- Carries one free-running front wheel of a disinfection robot, outboard of its fork.
- Datum: the middle of the fork, positive outward along the axle.
- Two flange bearings, bore 12, with inner rings from −44.5 to −29 and from 29 to 44.5. Their ball rows lie at about ±34.
- Wheel hub, bore 12, from 46 to 66, with an M5 set screw at 51.
- Wheel, bore 12, 40 wide, with its centre at 74.5 and its outer face at 94.5. It must be secured from outside and come off without opening the fork.
- Load: 220 N at the wheel's centre, when one wheel takes a door strip with a full load.
- Wet floors with chlorine disinfectant.
- 10 a year.

The wheel overhangs the outer bearing by 74.5 − 34 = 40.5 mm, so the axle bends with 220 × 40.5 = 8.9 N m there. On a 12 mm shaft that is 8,900 / 169 = 53 MPa, which stainless 303 bears easily. This steel also turns and taps well and stands the wet floor better than plain steel.

The axle is 140 mm long and ground to 11.98 right through, so it slides into the bearings from outside, and the hub slides onto it. It starts at −46, just past the inner bearing.

At 94 it ends 0.5 mm short of the wheel's face. A washer there clamps the wheel and not the axle. Its screw goes into an M8 thread, 17 mm deep.

A flat 10 mm long, 5 mm from the axis, lies under the hub's set screw. Any burr the screw raises stays below the round surface, so the hub still draws off.

The model, in CadQuery:

```python
"""Omni axle."""

import cadquery as cq

PITCH = {2.5: 0.45, 3: 0.5, 4: 0.7, 5: 0.8, 6: 1, 8: 1.25}
SLIP = 0.02  # comes off a shaft that slides into a bearing or a reamed hub
PROFILE = 25
HALF = PROFILE / 2
CROSS_L = 240
RAIL_Y = CROSS_L / 2 + HALF
AXLE_D = 12
AXLE_FLAT = 5
FORK_HOLES = [(x, z) for z in (-13, 13) for x in (-27, 27)]
OMNI_Y = 220
OMNI_FORK_Y = RAIL_Y - FORK_HOLES[0][1]
HUB_SET = 15
OMNI_HUB_Z = 66
OMNI_W = 40
OMNI_Z = OMNI_Y - OMNI_FORK_Y
OMNI_AXLE = (-46, OMNI_Z + OMNI_W / 2 - 0.5)


def tap(body, d, depth):
    """A blind thread, drilled three pitches deeper."""
    top = body.faces(">Z").workplane(origin=(0, 0, 0))
    return top.hole(d, depth).faces(">Z").workplane(origin=(0, 0, 0)).hole(
        round(d - PITCH[d], 1), depth + 3 * PITCH[d]
    )


def make_omni_axle():
    start, end = OMNI_AXLE
    axle = (
        cq.Workplane("XY", origin=(0, 0, start))
        .circle((AXLE_D - SLIP) / 2)
        .extrude(end - start)
        .faces("<Z or >Z")
        .edges()
        .chamfer(0.5)
    )
    flat = cq.Workplane("XY", origin=(0, AXLE_FLAT, OMNI_HUB_Z - HUB_SET)).box(
        20, 5, 10, centered=(True, False, True)
    )
    return tap(axle.cut(flat), 8, 17)


result = make_omni_axle()
```
